- Carries drive torque from an axle to a plastic track sprocket: 580 N m rated, 1,550 N m peak, both ways.
- Datum: the axle's collar, z = 0, which the hub butts against. A bearing's inner ring clamps it at z = 105.
- Axle: 45 mm, with two opposite keys 14 mm wide and 70 long, from z = 8 to 78, standing 3.5 mm proud.
- Sprocket: acetal, z = 14 to 64, with a 78 mm square bore, its corners rounded to a 10 mm radius, and four 8.5 mm holes on a 112 mm circle, opposite the square's flats.
- A shaft seal for 60 mm runs at z = 96 to 104.
- Mud and water outside the seal.
- 50 a year.

Torque comes in through two keys and leaves through a square. At the peak each key presses on the hub with 34 kN over about 196 mm², or 176 MPa. A single key would double that to about the yield of C45, so there are two broached keyways.

Acetal is the weak partner, so the sprocket is driven by the flats and not by its screws. A 77.9 mm square loads the plastic to about 30 MPa at the edges of contact. Its corners are turned to 96 mm, which clears the rounded corners of the bore. The keyways lie under those corners, where the steel is thickest.

The hub is turned from a slice of bar, and the square is then milled. A 136 mm flange, 14 mm thick, backs the sprocket and takes four M8 threads. Beyond the square the hub tapers to a 60 mm journal for the seal. The keyways run on under that journal to the bearing, and at the collar two bare faces alone wouldn't keep mud and water out of them. The collar's face therefore gets a bead of sealant all round before the hub goes on. The hub is clamped while the bead is wet, so that it squeezes out and the hub still butts against the collar. Each refitting takes a fresh bead.

The model, in FreeCAD:

```python
"""Sprocket hub. The axle's collar, z = 0 in the brief, lies at z = 572 here; z runs the same way in both."""

import math
import FreeCAD as App
import Part
from FreeCAD import Vector

TRACK_X = 611
SPROCKET_T = 50
SPROCKET_PCD = 112
SQUARE, SQUARE_CORNERS = 78, 96  # the hub drives the sprocket by a square
TUBE_X = 706
FRAME_BEARING = (45, 75, 20, 20, 15.5)
FRAME_SEAL = (60, 75, 8)
AXLE_D = 45
FLANGE_T = 14
KEY_W = 14
KEY_H = 9
KEY_SEAT = 5.5
Z = Vector(0, 0, 1)


def polar(r, angle):
    return r * math.cos(math.radians(angle)), r * math.sin(math.radians(angle))


def ring_of(pcd, count, start=0):
    return [polar(pcd / 2, start + 360 * k / count) for k in range(count)]


def section(points):
    """The half section (radius, height) of a round piece."""
    corners = [Vector(r, 0, z) for r, z in points]
    return Part.Face(Part.makePolygon(corners + corners[:1]))


def block(xs, ys, zs):
    return Part.makeBox(xs[1] - xs[0], ys[1] - ys[0], zs[1] - zs[0], Vector(xs[0], ys[0], zs[0]))


SPROCKET_Z = TRACK_X - SPROCKET_T / 2
HUB_START = SPROCKET_Z - FLANGE_T
FRAME_CUP_ZS = (TUBE_X - 9, TUBE_X + 2)  # the backs of the two bearing cups in the track frame
HUB_END = FRAME_CUP_ZS[0] - FRAME_BEARING[2]
SPROCKET_HUB = ((AXLE_D / 2 + 0.7, HUB_START), (SPROCKET_PCD / 2 + 12, HUB_START), (SPROCKET_PCD / 2 + 12, SPROCKET_Z), (SQUARE_CORNERS / 2, SPROCKET_Z), (SQUARE_CORNERS / 2, SPROCKET_Z + SPROCKET_T - 1),
                (FRAME_SEAL[0] / 2, SPROCKET_Z + SPROCKET_T + 9), (FRAME_SEAL[0] / 2, HUB_END - 2), (FRAME_SEAL[0] / 2 - 1, HUB_END), (AXLE_D / 2 + 0.7, HUB_END), (AXLE_D / 2 + 0.02, HUB_END - 0.7), (AXLE_D / 2 + 0.02, HUB_START + 0.7))
SPROCKET_TAPS = [Part.makeCylinder(8 / 2, FLANGE_T, Vector(*p, SPROCKET_Z), -Z) for p in ring_of(SPROCKET_PCD, 4, 45)]
KEYWAY_TOP = AXLE_D / 2 - KEY_SEAT + KEY_H + 0.3


def make_sprocket_hub():
    hub = section(SPROCKET_HUB).revolve(Vector(0, 0, 0), Z, 360)
    half = (SQUARE - 0.1) / 2
    square = block((-half, half), (-half, half), (SPROCKET_Z, HUB_END))
    square.rotate(Vector(0, 0, 0), Z, 45)
    around = Part.makeCylinder(SQUARE_CORNERS, HUB_END - SPROCKET_Z, Vector(0, 0, SPROCKET_Z)).cut(square)
    hub = hub.cut(around)
    hub = hub.cut(block((-KEYWAY_TOP, KEYWAY_TOP), (-KEY_W / 2, KEY_W / 2), (HUB_START, HUB_END)))  # they pass under the seal, so a bead of sealant on the axle's collar closes them
    return hub.cut(SPROCKET_TAPS).removeSplitter()


result = make_sprocket_hub()
Part.show(result)
```
